Motors travel with a bare, ground shaft end that must arrive without dents or rust. A reusable guard is wanted that a fitter pushes on and pulls off by hand, and that doesn't shake off on a lorry.

Datum is the shaft's end face, measured toward the motor.

- Shaft: 42 mm across, 110 mm long, then a shoulder.
- Key: 12 mm wide, from 10 to 100 mm, on the underside; its outer face lies 24 mm from the axis. It stays in place during transport.
- The end face and its edge need the most protection against knocks.
- Air must escape as the guard goes on.
- It should be easy to see, so that nobody starts the motor with it on.
- 2,000 a year.

A soft closed tube over a film of rust preventive does the job. The tube is injection moulded in red TPE. It is 47.5 mm outside, with a 2.75 mm wall at the closed end and a 3 mm end wall, where knocks land. The mouth stops 2 mm short of the shoulder.

The corner over the shaft's edge is rounded by only 2 mm outside, which leaves 3.4 mm across it. A softer round of 5 mm would leave only 2.2 mm there, less than the walls on either side of it.

The inside opens by 0.5° a side toward the mouth so that it leaves its core. That alone would hold the shaft badly, so six ribs, 2 mm wide, stand 0.5 mm into the shaft's outline. With the same draft they grip over about the first 57 mm from the closed end. Between them the widening gap lets air out. I estimate a grip of 30 N, to be tried by hand.

A channel underneath covers the key with 0.3 mm of play. It starts 0.5 mm ahead of the key and runs out through the mouth, so the sleeve slides straight on.

The sleeve alone doesn't keep rust away: damp air gets in at the mouth, and the last 2 mm before the shoulder stay bare. So the shaft end, key included, is brushed up to the shoulder with a rust-preventive wax. It must be dry before the sleeve goes on, because oil and solvent can swell a soft TPE. Whoever mounts a coupling wipes the wax off first. The grip is to be tried with that film on the shaft, and the TPE checked for swelling after some weeks on it.

CAD program (build123d, mm):

```python
"""Shipping sleeve. The origin is the middle of the shaft's end face; Z points to the motor, and Y up.

It goes on over a dry film of rust-preventive wax, which isn't drawn."""

import math
from build123d import *

END_D, END_L = 42, 110
KEY, KEY_DEPTH, KEY_AT = (12, 8, 90), 5, -55  # width, height, length; KEY_AT is the key's middle, counted from the shoulder
SLEEVE_D, SLEEVE_END, SLEEVE_GAP, SLEEVE_ROUND, SLEEVE_DRAFT, SLEEVE_DIMPLE_D = 47.5, 3, 2, 2, 0.5, 14  # a small round keeps the corner thick over the shaft's edge
SLEEVE_RIBS, SLEEVE_RIB_W, SLEEVE_RIB_H = 6, 2, 0.5  # they grip the shaft with about 30 N, and let the air out
SLEEVE_RIB_SHORT = 5  # the ribs' crests end this far inside the mouth


def lean(height, angle):
    return height * math.tan(math.radians(angle))


def outline(points, plane=Plane.XY):
    """A closed outline through (u, v) points; a third number rounds that corner."""
    with BuildSketch() as sketch:
        Polygon(*[p[:2] for p in points], align=None)
        for u, v, radius in (p for p in points if len(p) == 3):
            fillet(sketch.vertices().sort_by_distance((u, v, 0))[0], radius)
    return plane * sketch.sketch


def half_section(points):
    """The (r, z) section of a round piece."""
    return outline(points, Plane.XZ)


def sleeve_solid(inside):
    """The shipping sleeve's outer body, or the room in it; a channel underneath covers the key."""
    mouth, wall = END_L - SLEEVE_GAP, (SLEEVE_D - END_D) / 2
    less = wall * inside
    r, end, nose = SLEEVE_D / 2 - less, 0 if inside else -SLEEVE_END, END_L + KEY_AT - KEY[2] / 2 - wall - 0.5 + less
    dimple = [(0, end)] if inside else [(0, end + 0.6), (SLEEVE_DIMPLE_D / 2 - 2, end + 0.6), (SLEEVE_DIMPLE_D / 2, end)]
    with BuildPart() as solid:
        revolve(half_section([*dimple, (r, end, 0.5 if inside else SLEEVE_ROUND), (r + lean(mouth - end, SLEEVE_DRAFT) * inside, mouth), (0, mouth)]))
        with BuildSketch(Plane.XY.offset(nose)):
            with Locations((0, -END_D / 2 + KEY_DEPTH - KEY[1] / 2)):
                RectangleRounded(KEY[0] + 0.6 + 2 * (wall - less), KEY[1] + 0.6 + 2 * (wall - less), 0.5 + wall - less)
        extrude(amount=mouth - nose, taper=-SLEEVE_DRAFT)
    return solid.part


crest, length = END_D / 2 - SLEEVE_RIB_H, END_L - SLEEVE_GAP - SLEEVE_RIB_SHORT
rib = half_section([(crest, -1), (END_D / 2 + 1.5, -1), (END_D / 2 + 1.5, length + 2), (crest + lean(length, SLEEVE_DRAFT), length)])
with BuildPart() as sleeve:
    add(sleeve_solid(False))
    add(sleeve_solid(True), mode=Mode.SUBTRACT)
    for k in range(SLEEVE_RIBS):
        extrude(rib.rotate(Axis.Z, 360 * k / SLEEVE_RIBS), amount=SLEEVE_RIB_W / 2, both=True)

result = sleeve.part
```
